Three servo motors drive parallel feed screws on a machine deck, and one part has to hold them in line. It fits between two side cheeks 386 mm apart. Measured from the near cheek, the motor axes lie at 61, 186 and 311 mm, all 32 mm above the deck. Each motor has a 50 mm pilot, four M5 screws on a 70 mm circle, 1.3 kg of mass and a peak torque of 3.8 N m. Three compression springs, 7.8 mm inside and 30 mm long when fitted, stand on the part and push with 10 N at 100 mm above the deck; their axes lie 14 mm nearer the near cheek than the motors' and 6 mm in front of the motor flanges. Two M5 screws through each cheek, 15 and 55 mm above the deck and 6 mm in front of the motor flanges, reach 10 mm into the part. Twelve a year.

Motor and screw must share an axis, so all three pilots belong in one piece. I mill it from 6061 as a plate 386 x 70 x 12 mm and anodise it.

- **Height and thickness:** the springs end at 100 mm and are 30 mm long, so the top edge lies at 70 mm. A thickness of 12 mm puts their axes in its middle.
- **Spring pins:** 6 mm pins, pressed into the top edge, keep the springs upright. The 14 mm offset leaves at least 3.2 mm of metal between pin seat and pilot bore. Directly over the bore there would be 1 mm.
- **Motor torque:** 3.8 N m on four screws at 35 mm radius is 27 N each.
- **Location:** two 5 mm dowels, 346 mm apart, locate it on the deck. Their holes are reamed through the deck once the motors line up with the screws.
- **Ends:** two M5 threads in each end take the cheeks' screws.

The part in CadQuery (millimetres):

```python
"""Motor plate."""

import math
import cadquery as cq

PITCH = {3: 0.5, 4: 0.7, 5: 0.8, 6: 1, 8: 1.25, 12: 1.75}
TAP_DRILL = {3: 2.5, 4: 3.3, 5: 4.2, 6: 5, 8: 6.8, 12: 10.2}
TIGHT = 0.02  # seats of bearings, bushes and pins, N7
DOWEL = (5, 16)
LANE_PITCH = 125
LANES = [185 + k * LANE_PITCH for k in range(3)]
CHEEKS_Y = (124, 510)
ROLL_X = 1195
ROLL_SPAN = CHEEKS_Y[1] - CHEEKS_Y[0]
PINCH_SPRING_AT = (-39, -14)
PIN = (6, 32)
MOTOR_PLATE_X = 1150
MOTOR_PLATE = (12, 70)
PLATE_SCREWS_H = (15, 55)
SERVO_PILOT = 50
SERVO_HOLES = 70 / math.sqrt(2)
SCREW_H = 32


def span(size, middle=0):
    return middle - size / 2, middle + size / 2


def holes(face, d, depth, points):
    """Cutters that go down from a face."""
    return face.pushPoints(points).circle(d / 2).extrude(-depth)


def tapped(face, m, depth, points):
    """Blind threads, with the tap drill's run-out."""
    return holes(face, m, depth, points).union(holes(face, TAP_DRILL[m], depth + 2.5 * PITCH[m], points))


def pin_seats(face, d, points):
    """Blind seats for ISO 2338 pins, reamed, with the drill's run-out."""
    return holes(face, d - TIGHT, 10, points).union(holes(face, d - 0.2, 12, points))


def dowel_seat():
    """Blind dowel seat in the underside, reamed through the deck, with the drill's point."""
    r = (DOWEL[0] - TIGHT) / 2
    return (
        cq.Workplane("XZ")
        .polyline([(0, 0), (r, 0), (r, 12), (2.4, 12), (0.2, 13.3), (0, 13.3)])
        .close()
        .revolve(360, (0, 0), (0, 1))
    )


MOTOR_PLATE_DOWELS = [(MOTOR_PLATE_X + MOTOR_PLATE[0] / 2, y) for y in span(ROLL_SPAN - 40, sum(CHEEKS_Y) / 2)]

thickness, lanes = MOTOR_PLATE[0], [y - CHEEKS_Y[0] for y in LANES]
front = cq.Workplane("YZ", origin=(thickness, 0, 0))
end = cq.Workplane("XZ")
top = cq.Workplane("XY", origin=(0, 0, MOTOR_PLATE[1]))

end_threads = tapped(end, 5, 12, [(thickness / 2, h) for h in PLATE_SCREWS_H])

plate = (
    cq.Workplane("XY")
    .box(thickness, ROLL_SPAN, MOTOR_PLATE[1], centered=False)
    .cut(holes(front, SERVO_PILOT, thickness, [(y, SCREW_H) for y in lanes]))
    .cut(holes(front, 5, thickness, [(y, h) for lane in lanes for y in span(SERVO_HOLES, lane) for h in span(SERVO_HOLES, SCREW_H)]))
    .cut(end_threads)
    .cut(end_threads.mirror("XZ", (0, ROLL_SPAN / 2, 0)))
)
for x, y in MOTOR_PLATE_DOWELS:
    plate = plate.cut(dowel_seat().translate((x - MOTOR_PLATE_X, y - CHEEKS_Y[0], 0)))
plate = plate.cut(pin_seats(top, PIN[0], [(ROLL_X + PINCH_SPRING_AT[0] - MOTOR_PLATE_X, y + PINCH_SPRING_AT[1]) for y in lanes]))

result = plate
```
